Where a tail boom plugs into the printed plastic wing or tail of our survey aircraft, the plastic can't hold a close fit. Put a durable seat between the two.

The boom is a carbon tube ground to 19.95 mm (0/-0.02). It is pushed in and drawn out by hand every flying day, and may rock by no more than 0.2° in its seat, from stop to stop. The plastic socket is 24 mm outside, and the seat may be up to 80 mm long, since the flap begins right behind the wing's sockets; it is bonded in, with the boom's line set by a jig. An M3 bolt crosses socket and boom 22 mm from the boom's inner end.

A tail load of 20 N, 0.8 m out, gives 16 N·m at the wing. Expect dust, damp, and carbon against whatever you choose. The aircraft has four such seats: 400 a year.

Rocking depends on play over length, so I want a reamed bore and a long one. The liner is a plain sleeve, 80 mm long, turned from 6061-T6 tube.

- The bore is reamed to 20 mm. With the boom at 19.93 to 19.95, the play is 0.05 to 0.07 mm, and 2 x 0.07 / 80 is 0.1° from stop to stop. That leaves room for the reamer's own scatter.
- The length also keeps the contact forces down: 16 N·m on an arm of about 53 mm is 300 N at each end.
- It is 22 mm outside. The 1 mm wall leaves 0.85 mm of plastic round it in the 24 mm socket, after the glue gap.
- A 0.4 mm countersink at the mouth guides the boom in, and a chamfer on the other end eases the liner into its socket.
- A 3.2 mm hole crosses both walls for the bolt.
- Anodising separates the aluminium from the carbon and resists wear. It is done after reaming and kept to 10 µm: that takes at most 0.01 mm off the bore and leaves at least 0.04 mm of play, where a hard layer of 50 µm could jam the boom.

The part in build123d (millimetres):

```python
"""Boom liner. Its mouth is at the top. Two are bonded in the wing and two in the tail, on a jig that holds waxed booms at their incidence."""

from build123d import *

BOOM = 20
BOOM_BOLT = 22
LINER = (22, 80)
BASE = (Align.CENTER, Align.CENTER, Align.MIN)
CHAMFER = 0.4

with BuildPart() as liner:
    Cylinder(LINER[0] / 2, LINER[1], align=BASE)
    chamfer(liner.edges().filter_by(GeomType.CIRCLE).sort_by(Axis.Z)[0], CHAMFER)
    with Locations((0, 0, LINER[1])):
        CounterSinkHole(BOOM / 2, BOOM / 2 + CHAMFER, counter_sink_angle=90)
    with Locations((0, 0, BOOM_BOLT)):
        Cylinder(1.6, 2 * BOOM, rotation=(90, 0, 0), mode=Mode.SUBTRACT)

result = liner.part
```
